This bracket bolts to the turning flange of a welding robot and carries torch, scanner and a guard plate. Sizes are from the flange's centre, x sideways, y up.
- Flange: 70 mm across with a 50 mm cable hole. M4 threads every 30° on a 61 mm circle, and two 3 mm pins on it at -15° and 105°.
- Torch: its M22 shank passes through at (0, 6), with a 35 mm collar in front. It must not turn, so a 3 mm pin fits it 14.3 mm above its axis. A nut 35 mm across and 8 high, and 10 mm of the power pin's boot, lie behind.
- Scanner arm: stands on the front at (0, 62), 36 × 24 mm, with two M6 threads at x = ±10.
- Scanner lead: 5 mm, out of the cable hole to the front.
- Guard plate: meets the bracket from below at y = -37, near x = 31.
- A sideways knock of 150 N, 217 mm ahead of the bracket, must not shift the torch.

The torch sets the thickness. Nut and boot need 8 + 10 = 18 mm behind the shank's seat, and I leave an 8 mm web for the nut to clamp, so the post is 26 mm thick. A 37 mm recess from behind takes both. It breaks out through the post's lower edge, which lies 14 mm under the torch's axis.

I mill it from 6061 plate. One leg goes up to the scanner arm and another down to the guard plate, with two M4 threads in its foot.

The knock puts 150 N × 0.243 m = 36 N m on the flange joint. Five M4 screws, from 0° to 120°, hold it, with their heads sunk in wells from the front. The two flange pins fix its position, so the torch returns to its place after the post has been off. A third pin, pressed in from the front, keys the torch. The scanner arm's M6 screws come from behind, beyond the flange's rim.

The scanner's lead has its own 6 mm hole at (21, -2). Only 1 mm of wall parts it from the recess.

CAD program (FreeCAD, mm):

```python
"""Tool post."""

import math
import FreeCAD as App
import Part
from FreeCAD import Vector


def polar(r, angle, centre=(0, 0)):
    return centre[0] + r * math.cos(math.radians(angle)), centre[1] + r * math.sin(math.radians(angle))


def ring_of(circle, count, first=0):
    return [polar(circle / 2, first + 360 * k / count) for k in range(count)]


def corners(points):
    """Start, middle and end of each corner (x, y, radius) of an outline."""
    for k, (x, y, *size) in enumerate(points):
        here, size = Vector(x, y, 0), size[0] if size else 0
        back, ahead = ((Vector(*points[i % len(points)][:2], 0) - here).normalize() for i in (k - 1, k + 1))
        half = back.getAngle(ahead) / 2
        leg = size / math.tan(half)
        middle = here + (back + ahead).normalize() * (size / math.sin(half) - size) if size else None
        yield here + back * leg, middle, here + ahead * leg


def outline(points):
    turns = list(corners(points))
    edges = []
    for (start, middle, end), (onward, _, _) in zip(turns, turns[1:] + turns[:1]):
        if middle is not None:
            edges.append(Part.Arc(start, middle, end).toShape())
        edges.append(Part.LineSegment(end, onward).toShape())
    return Part.Face(Part.Wire(edges))


def rod(d, z0, z1, spots, axis=Vector(0, 0, 1)):
    """Cylinders from z0 to z1 along an axis through each spot."""
    return [Part.makeCylinder(d / 2, z1 - z0, Vector(*spot) + axis * z0, axis) for spot in spots]


def bore(at, d, depth):
    """A bore under a face, with a lead-in."""
    profile = [(0, 0), (d / 2 + LEAD_IN, 0), (d / 2, -LEAD_IN), (d / 2, -depth), (0, -depth), (0, 0)]
    face = Part.Face(Part.makePolygon([at + Vector(r, 0, z) for r, z in profile]))
    return face.revolve(at, Vector(0, 0, 1), 360)


class Bolts:
    """Screws through a joint face, with their heads a grip above it."""

    def __init__(self, axis, spots, d, length, grip):
        self.axis, self.spots, self.d, self.length, self.grip = axis, spots, d, length, grip

    def tapped(self):
        depth = math.ceil(self.length - self.grip + 2 * PITCH[self.d])
        return rod(self.d, -depth, 0, self.spots, self.axis)

    def cleared(self, well):
        """Clearance holes with a well for the head."""
        return (rod(CLEAR[self.d], 0, self.grip, self.spots, self.axis)
                + rod(WELL[self.d], self.grip, self.grip + well, self.spots, self.axis))


PITCH = {3: 0.5, 4: 0.7, 5: 0.8, 6: 1, 8: 1.25, 10: 1.5, 12: 1.75}  # ISO 261
CLEAR = {3: 3.4, 4: 4.5, 5: 5.5, 6: 6.6, 8: 9, 10: 11, 12: 13.5}  # ISO 273
WELL = {3: 6.5, 4: 8, 5: 10, 6: 11, 8: 14, 10: 17}
LEAD_IN = 0.5
TIGHT = 0.02
FLANGE_CIRCLE = 61
TOOL_DOWELS, TOOL_DOWEL = [polar(FLANGE_CIRCLE / 2, a) for a in (-15, 105)], (3, 10)
POST_THICK, POST_RECESS, TORCH_AXIS = 26, (37, 18), (0, 6)
SCANNER_WAY = ((21, -2), 6)  # for the scanner's lead, 7 clear of the power pin's boot
POST = [(24, -37), (38, -37), (38, 74, 4), (-22, 74, 4), (-22, 4, 6), (-8, -8, 8), (24, -8, 6)]
POST_SIDE_HOLES = Bolts(Vector(-1, 0, 0), [(POST[0][0], -20, 21)], 3, 6, 0)
TORCH_AT = Vector(*TORCH_AXIS, POST_THICK)
MOUNT_THREAD = (22, 1.5)
TORCH_KEY = (0, 14.3)
POST_SCREWS = Bolts(Vector(0, 0, 1), ring_of(FLANGE_CIRCLE, 12)[:5], 4, 16, 11.5)
PLATE_SCREWS = Bolts(Vector(0, -1, 0), [(31, POST[0][1], 8), (31, POST[0][1], 19)], 4, 12, 4)
BEAM_SCREWS = Bolts(Vector(0, 0, -1), [(-10, 62, POST_THICK), (10, 62, POST_THICK)], 6, 30, 19)

post = outline(POST).extrude(Vector(0, 0, POST_THICK))
cuts = rod(POST_RECESS[0], 0, POST_RECESS[1], [TORCH_AXIS])
cuts += rod(SCANNER_WAY[1], 0, POST_THICK, [SCANNER_WAY[0]])
cuts.append(bore(TORCH_AT, MOUNT_THREAD[0] + 0.1, POST_THICK))
cuts += rod(TOOL_DOWEL[0], 0, TOOL_DOWEL[1] / 2 + 1, TOOL_DOWELS)
cuts += rod(TOOL_DOWEL[0] - TIGHT, -TOOL_DOWEL[1] / 2, 0, [TORCH_AT + Vector(*TORCH_KEY, 0)])
cuts += POST_SCREWS.cleared(POST_THICK)
cuts += BEAM_SCREWS.cleared(POST_THICK)
cuts += PLATE_SCREWS.tapped()
cuts += POST_SIDE_HOLES.tapped()
for tool in cuts:
    post = post.cut(tool)

result = post.removeSplitter()
Part.show(result)
```
